The palm rests on this part: the top of the handle of a hand-held window cleaner, 100,000 a year. Heights are from the glass, on the handle's centre.

- It closes a tray with a rim of 70 × 50 mm, R15, at Z 43.5. The tray's lip is 2 mm high and 1.3 mm inside the outline.
- The tray's stem has a deck from Z 33 to 35 with four slots, 8.6 mm long in X, at X ±6, between 7.0 and 10.2 mm either side of the centre line. A tooth on each slot's outer wall is 3.4 mm wide and 0.8 mm deep. It is as high as the deck, and its top inner edge is bevelled 0.6 mm to lead a snap in.
- Loads: 200 N down and 30 N sideways from the palm. Fingers pull on the tray, not on this part.
- Top no higher than Z 57.
- Smooth to the palm, with no fixing or opening in view. It is fitted once, in one push, and never opened.
- Wet, soapy hands.

One push and no visible fixing call for hidden snaps. The cap is moulded in gloss ABS, which needs no finishing.

Four tabs, 8 mm wide and 1.4 mm thick at the root, hang from the roof and pass through the deck. Each has an eye, 4 × 2.8 mm, that drops over a tooth. From the roof to the eye's lower edge a tab is about 17 mm long, so springing past the tooth strains it by well under 1% (1.5 × 1.4 × 0.8 / 17² = 0.6%). The eyes lie across the mould's opening, so they cost two slides. That is the price of a clean top.

The roof is an arch of R300 that peaks at Z 51.5 and falls 2 mm to its ends, to suit the palm. Its top edge is bevelled 1.2 mm and blended. Walls are 2 mm or a little more. A skirt, 1.1 mm thick, fits outside the tray's lip with 0.2 mm of play and takes the sideways push.

The model, in CadQuery:

```python
"""Grip cap."""

import cadquery as cq

BEVEL = 1.2
BLEND = 0.5
WALL = 2
SIDE = 2.3
INSIDE_R = 0.8
DRAFT = 1
SKIRT = 1.1
LIP = 2
LATCH_PLAY = 0.25  # under each square catch
GRIP_L = 70
GRIP_W = 50
GRIP_R = 15
GRIP_SEAM_Z = 43.5
GRIP_TOP = 51.5
CROWN_R = 300
DECK_Z = 33
TAB_X, TAB_Y, TAB_W, TAB_T = 6, 9.5, 8, 1.4  # the cap's four snap tabs
EYE_W = 4
EYE_H = 2.8
EYE_Z = DECK_Z - LATCH_PLAY


def grip_plan(z, inset=0):
    """A workplane at height z that holds the grip's rounded rectangle."""
    plan = (
        cq.Sketch()
        .rect(GRIP_L - 2 * inset, GRIP_W - 2 * inset)
        .vertices()
        .fillet(GRIP_R - inset)
    )
    return cq.Workplane("XY", origin=(0, 0, z)).placeSketch(plan)


def tab_spots(z):
    """A workplane at height z with a point at each tab."""
    return cq.Workplane("XY", origin=(0, 0, z)).rarray(2 * TAB_X, 2 * TAB_Y, 2, 2)


def crown(wall=0):
    """The arch that the palm lies on, as a cylinder along Y."""
    return (
        cq.Workplane("XZ")
        .center(0, GRIP_TOP - CROWN_R)
        .circle(CROWN_R - wall)
        .extrude(GRIP_W, both=True)
    )


height, tip_z = GRIP_TOP - GRIP_SEAM_Z + 1, EYE_Z - 3

room = (
    grip_plan(GRIP_SEAM_Z, SIDE)
    .extrude(height, taper=DRAFT)
    .intersect(crown(WALL))
    .faces(">Z")
    .edges()
    .fillet(INSIDE_R)
    .union(grip_plan(GRIP_SEAM_Z, SKIRT).extrude(LIP + LATCH_PLAY, taper=DRAFT))
)

cap = (
    grip_plan(GRIP_SEAM_Z)
    .extrude(height, taper=DRAFT)
    .intersect(crown())
    .faces(">Z")
    .edges()
    .chamfer(BEVEL)
)
cap = (
    cap.edges()
    .filter(
        lambda e: e.Center().z > GRIP_SEAM_Z + 1
        and e.Length() > 2 * (GRIP_TOP - GRIP_SEAM_Z)
    )
    .fillet(BLEND)
    .cut(room)
)

# Four tabs reach down through the neck's deck
tabs = (
    tab_spots(GRIP_TOP - 1.5)
    .rect(TAB_W, TAB_T)
    .extrude(tip_z - GRIP_TOP + 1.5, taper=0.6)
)
eyes = tab_spots(EYE_Z).rect(EYE_W, 2 * TAB_T).extrude(EYE_H)
cap = (
    cap.union(tabs)
    .faces("<Z")
    .edges()
    .filter(lambda e: abs(e.Center().y) > TAB_Y + 0.3)
    .chamfer(0.4)
    .cut(eyes)
)

result = cap
```
